- First gear of the drive in a toy robot's foot; it sits on the motor and steps the speed down 4:1.
- Datum: the motor's mounting face, distances along its shaft.
- Motor shaft: 2 mm in diameter, knurled, ending at 10 mm. A mounting plate fills the first 1.6 mm.
- Mating gear: 40 teeth, module 0.5, pressure angle 20°, profile shift −0.25, axis 12.5 mm away. Its teeth lie between 7.95 and 9.75 mm.
- 5500 rpm; torque 1 mN m running and 3.8 mN m when the wheel is blocked.
- Greased once for life, in a closed plastic housing; it should run quietly.
- 200,000 a year, two per robot.

4:1 against 40 teeth means 10 teeth. A profile shift of +0.25 balances the mate's −0.25, so the centres stay at 12.5 mm, and it thickens the weak roots of so small a gear.

The blocked motor puts 3.8/2.5 = 1.5 N on a tooth, which is little for plastic. I choose PA6, moulded: it is quiet, and it tolerates being stretched over the shaft. The 1.95 mm bore on a 2 mm shaft stretches it by 2.5 %.

The toothed part is 3 mm long and covers the mate's 1.8 mm with end play to spare. Behind it, a plain 3.9 mm hub adds 3.5 mm of grip, for 6.5 mm in all. The hub is thinner than the tooth roots, so it passes the mould, and it stays 1.9 mm off the plate. A lead-in at its end guides the shaft. Pressed on until flush, the pinion needs no stop.

The part in build123d (millimetres):

```python
"""Motor pinion. Z = 0 is the end of the teeth next to the hub, 7 mm from the motor's mounting face; +Z points away from the motor."""

import math
from build123d import *

PIN_DRAFT = 0.6
LEAD = 0.4
MODULE = 0.5
PINION_Z = 10
SHIFT = 0.25
BACKLASH = 0.1
PINION_FACE, PINION_HUB_L = 3, 3.5
MOTOR_SHAFT_D = 2


def tan(degrees):
    return math.tan(math.radians(degrees))


def polar(r, degrees, centre=(0, 0)):
    return (centre[0] + r * math.cos(math.radians(degrees)), centre[1] + r * math.sin(math.radians(degrees)))


def turned(profile, u=0, v=0):
    """A profile (radius, w) revolved about the pull, standing at u, v."""
    return Pos(u, v) * Solid.revolve(Face(Wire.make_polygon([(r, 0, w) for r, w in profile])), 360, Axis.Z)


def peg(at, d, w0, w1, draft=PIN_DRAFT):
    """Diameter d at w0, narrowing toward w1 by the draft; a negative draft widens it."""
    return turned([(0, w0), (d / 2, w0), (d / 2 - abs(w1 - w0) * tan(draft), w1), (0, w1)], *at)


def lead_in(at, d, w, way, size=LEAD):
    """The chamfer of a hole of diameter d that opens at w and runs toward way."""
    return turned([(0, w - way * 0.05), (d / 2 + size + 0.05, w - way * 0.05), (d / 2 - 0.2, w + way * (size + 0.2)), (0, w + way * (size + 0.2))], *at)


def teeth(count, shift):
    """An involute gear's outline, 20 degrees, with a tooth on +u."""
    pitch = MODULE * count / 2
    base, tip, root = pitch * math.cos(math.radians(20)), pitch + MODULE * (1 + shift), pitch - MODULE * (1.25 - shift)

    def half_angle(r):
        a = math.acos(min(base / r, 1))
        return math.degrees((MODULE * (math.pi / 2 + 2 * shift * tan(20)) - BACKLASH / 2) / (2 * pitch) + tan(20) - math.radians(20) - math.tan(a) + a)

    start, edges = max(base, root), []
    for k in range(count):
        centre = 360 * k / count
        rising, falling = ([polar(r, centre + way * half_angle(r)) for r in (start, (start + tip) / 2, tip)] for way in (-1, 1))
        feet = [polar(root, centre + half_angle(start)), polar(root, centre + 360 / count - half_angle(start))]
        edges += [Edge.make_three_point_arc(*rising), Edge.make_line(rising[2], falling[2]), Edge.make_three_point_arc(*falling[::-1]), Edge.make_line(*feet)]
        if start > root:
            edges += [Edge.make_line(falling[0], feet[0]), Edge.make_line(feet[1], polar(start, centre + 360 / count - half_angle(start)))]
    return Face(Wire(edges))


with BuildPart() as gear:
    extrude(teeth(PINION_Z, SHIFT), amount=PINION_FACE, dir=(0, 0, 1))
    add(peg((0, 0), MODULE * (PINION_Z - 2.5 + 2 * SHIFT) - 0.1, 0, -PINION_HUB_L))
    Hole((MOTOR_SHAFT_D - 0.05) / 2)  # pressed on the shaft's knurl, until the ram meets the shaft's end
    add(lead_in((0, 0), MOTOR_SHAFT_D - 0.05, -PINION_HUB_L, 1, 0.3), mode=Mode.SUBTRACT)

result = gear.part
```
